A robot hand must hang from a standard tool face, and come off it again with ordinary keys. Heights are from the tool face, downwards.

- Tool face: ISO 9409-1-50-4-M6, with a 31.5 mm pilot bore, four M6 on a 50 mm circle and a 6 mm dowel on the same circle.
- A 3 mm camera plate lies between, with a 32 mm hole for the pilot.
- The hand has two side plates with their inner faces 26 mm apart and their top edges at 11 mm. Each has two 3.4 mm holes, 56 mm apart, at 17 mm.
- Between the plates, the room down to 22.5 mm and over a width of 64.6 mm is free. The hand's body fills the rest.
- Load: a 2.4 kg object held 150 mm below the face, in any direction.
- Five a year.

The part turns a round bolt pattern into two flat sides, so I mill it from one block of 6061. A plate of 64 x 60 mm fills the 8 mm between camera plate and side plates. A 31.46 mm boss passes through the camera plate and 3 mm into the tool face's pilot.

The four M6 holes are counterbored 3.5 mm from below, so low button heads disappear and 4.5 mm of metal stays under them. A tight hole holds the dowel.

Two lugs, 8 mm wide and 26 mm deep, reach down to 22 mm and just fit between the side plates. The counterbores miss them by about 2.4 mm, so the key has a straight way in before the hand goes on. Each lug has an M3 thread from both sides, 7 mm deep. The object's 3.5 N m, taken across the 26 mm between the plates, is about 136 N, shared by two screws on each side.

A 20 mm hole through the middle saves weight. The piece is anodised blue.

The part in build123d (millimetres):

```python
"""Gripper mount. Mates with the ISO 9409-1-50-4-M6 flange; its two lugs take the side plates."""

from build123d import *

SLIP = 0.04  # play of a spigot, taken off the shaft
LEAD = 0.4  # lead-in chamfer
PITCH = {2.5: 0.45, 3: 0.5, 4: 0.7, 5: 0.8, 6: 1, 8: 1.25, 12: 1.5}
CLEAR = {2.5: 2.9, 3: 3.4, 4: 4.5, 5: 5.5, 6: 6.6}
SINK = {2.5: 5, 3: 6, 4: 7.5, 5: 9, 6: 11}
TOOL_PCD = 50
TOOL_PILOT = 31.5
GRIP_D = 32
GRIP_T = 3
GRIP_MOUNT = 8
GRIP_TOP = -11
LUG_X, LUG_Z, LUG_W = 28, -17, 8
DOWN = (Align.CENTER, Align.CENTER, Align.MAX)
FLIP = Rot(180, 0, 0)
TO_Y = Rot(-90, 0, 0)
TO_MINUS_Y = Rot(90, 0, 0)


def half_section(*corners):
    """A turned piece's half section through (diameter, z); a third number chamfers that corner."""
    spots, points = [Vector(c[0] / 2, c[1]) for c in corners], []
    for k, (corner, spot) in enumerate(zip(corners, spots)):
        sides = (spots[k - 1], spots[(k + 1) % len(spots)])
        points += [spot + (side - spot).normalized() * corner[2] for side in sides] if len(corner) > 2 else [spot]
    return Plane.XZ * Face(Wire.make_polygon(points))


def circle_of(pcd, count, z=0, start=0):
    return [Rot(0, 0, start + 360 * k / count) * Pos(pcd / 2, 0, z) for k in range(count)]


def flipped(places):
    return [place * FLIP for place in places]


def drill(places, d, depth):
    with Locations(*places):
        Cylinder(d / 2, depth, align=DOWN, mode=Mode.SUBTRACT)


def tap(places, d, depth):
    """Blind threads, with the core hole two pitches deeper."""
    drill(places, d, depth)
    drill(places, d - PITCH[d], depth + 2 * PITCH[d])


def counterbore(places, d, depth, sunk):
    drill(places, CLEAR[d], depth)
    drill(places, SINK[d], sunk)


def block(x, y, z, mode=Mode.ADD):
    """A box between the limits x, y and z."""
    with Locations((sum(x) / 2, sum(y) / 2, sum(z) / 2)):
        Box(abs(x[1] - x[0]), abs(y[1] - y[0]), abs(z[1] - z[0]), mode=mode)


def both(size):
    return -size / 2, size / 2


def tool_holes(z):
    return circle_of(TOOL_PCD, 4, z, 45)


inside, top = GRIP_D - 2 * GRIP_T, GRIP_TOP + GRIP_MOUNT
with BuildPart() as mount:
    with BuildSketch(Plane.XY.offset(GRIP_TOP)):
        RectangleRounded(2 * LUG_X + LUG_W, 60, 14)
    extrude(amount=GRIP_MOUNT)
    revolve(half_section((0, top), (TOOL_PILOT - SLIP, top), (TOOL_PILOT - SLIP, 3, LEAD), (0, 3)), Axis.Z)
    for s in (-1, 1):
        block((s * (LUG_X - LUG_W / 2), s * (LUG_X + LUG_W / 2)), both(inside), (LUG_Z - 5, GRIP_TOP))
    counterbore(flipped(tool_holes(GRIP_TOP)), 6, GRIP_MOUNT, 3.5)
    drill(circle_of(TOOL_PCD, 1, top, 90), 5.98, GRIP_MOUNT)
    drill([Pos(0, 0, 3)], 20, 3 - GRIP_TOP)
    for side in (TO_Y, TO_MINUS_Y):
        tap([Pos(s * LUG_X, 0, LUG_Z) * side * Pos(0, 0, inside / 2) for s in (-1, 1)], 3, 7)

result = mount.part
```
